A drone's battery slides out sideways on a tray. This piece closes the opening and is what the crew pulls on. 50 a year, used outdoors.

Datum: x from the tray's centre line, y out from the aircraft's centre, z up from the belly's underside.

- The tray ends in a tab 70 mm wide, its outer face at y 128.5 and its lower edge at z 50. Two 3.4 mm holes are at x ±14, z 57.5.
- The opening is 95 mm wide, from y 95 outward and up to z 72. The belly's floor ends at y 110; the hull's rim is at y 140.5, z 50.5, and its wall leans in 3 degrees above. From x -4.5 to the opening's edge at x -47.5 they all curve back, in arcs about x -4.5, y 26.5: at that edge the floor ends at y 98.1 and the rim is at y 132.1.
- The battery ends at y 95.
- A latch comes down over the middle and bears on a 10 mm rubber pad at z 63.5. Its tip sweeps down to z 55.5.
- Pulling the battery out takes about 54 N. Someone may tug with 100 N while it is latched.

The shape joins a skin, a handle and screw bosses, so at 50 a year it is printed in ASA, solid, standing on its floor. Apart from the small crowns of the eye and the insert holes, nothing leans more than about 45 degrees.

The skin is 93 mm wide, 1 mm clear each side. It is 1.2 mm thick in the floor and the upper wall; the slope between them thins from 1.65 mm at the floor to 1.03 mm at the hull's rim. It runs from the belly's floor out to the hull's rim, then up the wall.

The pull is a 4 mm fin reaching y 164, with a 20 mm eye for a finger. Its top is at z 53.5, 2 mm under the latch. The higher the eye, the less the pull twists the tray: it sits 21 mm below the screws, so 54 N gives 1.1 N m.

A 4 mm rib carries the fin inward and up behind the latch's pad, to a wall that lies against the tab. Two bosses there take M3 heat-set inserts.

The model, in CadQuery:

```python
"""Drawer front. Origin: the aircraft's centre, at the belly's underside; the tray's centre line lies at x -22."""

from math import radians, tan
import cadquery as cq

ARM_LEVEL = 218
SHEET = 1.5
INSERT_D = 4
INSERT_HOLE = 7
ROOT_H = 50
CORNER = 26.5
HULL_LEVEL = 168
HULL_H = 86
HULL_HALF = 140.5
HULL_DRAFT = 3  # degrees that the hull's wall leans in
BELLY_LEVEL = 117.5
BELLY_HALF = 110
BLOCK_WALL = 2.4
BELLY_GAP = 0.5  # between the belly's upper edge and the hull's rim
BLOCK_LEVEL = HULL_LEVEL - BELLY_GAP
BELLY_H = BLOCK_LEVEL - BELLY_LEVEL
LOWER_TOP = ARM_LEVEL - ROOT_H / 2
LOWER_LEVEL = LOWER_TOP - SHEET
PACK_X = -22
TRAY_GAP = 4.5
TRAY_NOSE = 127
TRAY_DROP = 18
TAB_SCREW = 14
TAB_SCREW_DROP = 10.5
TRAY_LEVEL = LOWER_LEVEL - TRAY_GAP - SHEET
STRAP_T = 1.5
MOUTH_Y, MOUTH_PLAY, MOUTH_R, FRONT_HALF, FRONT_WALL = 96, 1, 5.5, 46.5, 1.2
FRONT_TOP = TRAY_LEVEL + SHEET + STRAP_T
PULL_END, PULL_H, PULL_T, PULL_EYE = 164, 34, 4, 20
LATCH_BAR = 8
WING_L = 24
LATCH_LEVEL = LOWER_TOP + LATCH_BAR / 2
PULL_TOP = LATCH_LEVEL - WING_L - 2 * MOUTH_PLAY  # the pull lies as high as the latch allows


def rounded_square(half, z=0, flat=CORNER):
    outline = cq.Sketch().rect(2 * half, 2 * half).vertices().fillet(half - flat)
    return outline.moved(cq.Location((0, 0, z)))


def drawer_plan(grow):
    """What the drawer's front takes of the belly, seen from above."""
    return (
        cq.Workplane("XY", origin=(PACK_X, MOUTH_Y - grow, 0))
        .box(2 * (FRONT_HALF + grow), PULL_END - MOUTH_Y, HULL_H, centered=(True, False, False))
        .edges("|Z")
        .fillet(MOUTH_R + grow)
    )


def front_form(inset):
    """The skin that the drawer's front follows: from the belly's floor out to the hull's rim, then up its wall."""
    rim, top = HULL_LEVEL - BELLY_LEVEL, FRONT_TOP - BELLY_LEVEL + inset
    sections = [
        rounded_square(half - inset, z)
        for half, z in (
            (BELLY_HALF, inset),
            (HULL_HALF, rim),
            (HULL_HALF - (top - rim) * tan(radians(HULL_DRAFT)), top),
        )
    ]
    return cq.Workplane("XY").placeSketch(*sections).loft(ruled=True)


seat, screws = TRAY_NOSE + SHEET, TRAY_LEVEL - TAB_SCREW_DROP - BELLY_LEVEL
boss, under_tab = INSERT_D + 2 * BLOCK_WALL, TRAY_LEVEL - TRAY_DROP - MOUTH_PLAY - BELLY_LEVEL
brow = PULL_TOP - BELLY_LEVEL
chin = brow - 2 * PULL_H / 3

room = front_form(FRONT_WALL).intersect(drawer_plan(-FRONT_WALL))
top = screws + boss / 2  # bosses, the wall that lies against the tray's tab, and its foot
for size in (
    (boss, 2 * boss, top),
    (2 * TAB_SCREW, 2 * FRONT_WALL, top),
    (2 * TAB_SCREW, 2 * boss, under_tab - boss),
):
    room = room.cut(
        cq.Workplane("XY", origin=(PACK_X, seat, 0))
        .pushPoints([(-TAB_SCREW, 0), (TAB_SCREW, 0)])
        .box(*size, centered=(True, False, False))
    )
# a rib leads the pull's and the latch's load to that wall
rib = (
    cq.Workplane("YZ", origin=(PACK_X, 0, 0))
    .polyline([
        (MOUTH_Y + MOUTH_R, 0),
        (PULL_END, 0),
        (PULL_END, HULL_H),
        (seat, HULL_H),
        (seat, under_tab),
        (seat - boss / 2, under_tab),
    ])
    .close()
    .extrude(PULL_T / 2, both=True)
)
room = room.cut(rib)

# the pull
pull = (
    cq.Workplane("YZ", origin=(PACK_X, 0, 0))
    .polyline([
        (BELLY_HALF - 1, 0),
        (PULL_END - chin, 0),
        (PULL_END, chin),
        (PULL_END, brow - PULL_H / 3),
        (PULL_END - PULL_H / 3, brow),
        (BELLY_HALF - 1, brow),
    ])
    .close()
    .extrude(PULL_T / 2, both=True)
)
eye = (
    cq.Workplane("YZ", origin=(PACK_X, PULL_END - PULL_H / 2, brow - PULL_H / 2))
    .transformed(rotate=(0, 0, 45))
    .placeSketch(cq.Sketch().rect(PULL_EYE, PULL_EYE).vertices().fillet(PULL_EYE / 3))
    .extrude(PULL_T, both=True)
)

# the cheeks end behind the belly's wall
behind = (
    cq.Workplane("YZ")
    .polyline([
        (MOUTH_Y - 1, 2 * FRONT_WALL),
        (MOUTH_Y + MOUTH_R - FRONT_WALL, 2 * FRONT_WALL),
        (BELLY_HALF, BELLY_H),
        (TRAY_NOSE, FRONT_TOP - BELLY_LEVEL + 1),
        (MOUTH_Y - 1, HULL_H),
    ])
    .close()
    .extrude(HULL_HALF, both=True)
)
inserts = (
    cq.Workplane("XZ", origin=(PACK_X, seat, screws))
    .pushPoints([(-TAB_SCREW, 0), (TAB_SCREW, 0)])
    .circle(INSERT_D / 2)
    .extrude(INSERT_HOLE, both=True)
)

front = (
    front_form(0)
    .intersect(drawer_plan(0))
    .union(pull.cut(eye))
    .cut(room)
    .cut(behind)
    .cut(inserts)
)

result = front
```
